Long 8-position plugs grip the cable's jacket with a clamp that lies further out than a crimper's slide can reach, and this part carries the slide's push to it, taken as 300 N. Sizes run from the slide's front face and from a flat pad on its top that starts 4.5 mm back: the punch must press 4.0 mm ahead of the front face, centred 3.65 mm above the pad, and the pad has an M3 thread 8 mm back and a 3 mm peg 16 mm back on the plug's centreline. It moves 3.5 mm in a cover's slot, 10.2 mm wide and open at the front, which ends 20.5 mm back when the slide is retracted; 50,000 a year are needed.

The punch has to step up from the pad to the clamp, so a joggled strip does the job. It is 1.5 mm C45, blanked and bent while soft, then hardened to 52 HRC.

The strip lies on the pad, climbs 2.9 mm at 45 degrees and runs forward to the clamp, with its tip 4.0 mm ahead of the slide. The push acts 2.9 mm above the flat part: 300 x 2.9 = 870 Nmm on a section 8 mm wide gives about 290 MPa, which the hardened steel bears.

It is 9.4 mm wide, so it clears the slot by 0.4 mm each side, and it ends 19.5 mm back, 1 mm short of the slot's end. A 3.2 mm hole takes the screw and a 3.1 mm hole the peg, which together stop it turning. The tip has a flat land in the middle and a rounded crest on each side.

The part in CadQuery (millimetres):

```python
"""Jacket punch. Joggled up to reach the cable clamp of the long 8P plug."""

import math

import cadquery as cq

PLAY = 0.1
PEG_D = 3
CLAMP_H = 5
NEST_Y = {6: -12.1, 8: 1, 4: 13.1}
FINGER_L = 9
PUNCH_SCREW, PEG, PUNCH_HOLE = (8, NEST_Y[8]), (16, NEST_Y[8]), 3.2
RIB_L = FINGER_L - CLAMP_H
PUNCH_T, PUNCH_W, PUNCH_END, PUNCH_BEND = 1.5, 9.4, 19.5, 2.25
PUNCH_LINE = [(21, 0.75), (3.5, 0.75), (0.6, 3.65), (-5, 3.65)]
PUNCH_SIDE = [(-RIB_L, 0.9), (0.8 - RIB_L, 2), (-RIB_L, 3.1), (1 - RIB_L, 4),
              (4, 4), (4.8, PUNCH_W / 2), (PUNCH_END, PUNCH_W / 2)]
PUNCH_ROUND = 0.8


def both_sides(points):
    return points + [(x, -y) for x, y in reversed(points) if y]


def bent(line, thickness, radius, width):
    """Strip that is bent by 45 degrees, up and back, along its middle line."""
    dx, dz = thickness / 2 * math.tan(math.radians(22.5)), thickness / 2
    below = [(x - dx, z - dz) for x, z in line]
    above = [(x + dx, z + dz) for x, z in line]
    low, high = line[0][1], line[-1][1]

    def at_bend(edge):
        return line[2][0] - 2 * dx < edge.Center().x < line[1][0] + 2 * dx

    def inside(edge):
        return low < edge.Center().z < high

    strip = cq.Workplane("XZ").polyline(below + above[::-1]).close().extrude(width, both=True)
    strip = strip.edges("|Y").filter(lambda e: at_bend(e) and inside(e)).fillet(radius)
    return strip.edges("|Y").filter(lambda e: at_bend(e) and not inside(e)).fillet(radius + thickness)


# the corners where the punch widens stay sharp
outline = (
    cq.Workplane("XY")
    .polyline(both_sides(PUNCH_SIDE))
    .close()
    .extrude(10, both=True)
    .edges("|Z")
    .filter(lambda e: not 3.9 < e.Center().x < 4.9)
    .fillet(PUNCH_ROUND)
)

top = cq.Workplane("XY", origin=(0, 0, PUNCH_T))
punch = bent(PUNCH_LINE, PUNCH_T, PUNCH_BEND, PUNCH_W).intersect(outline)
punch = punch.copyWorkplane(top).pushPoints([(PUNCH_SCREW[0], 0)]).hole(PUNCH_HOLE)
punch = punch.copyWorkplane(top).pushPoints([(PEG[0], 0)]).hole(PEG_D + PLAY)

result = punch
```
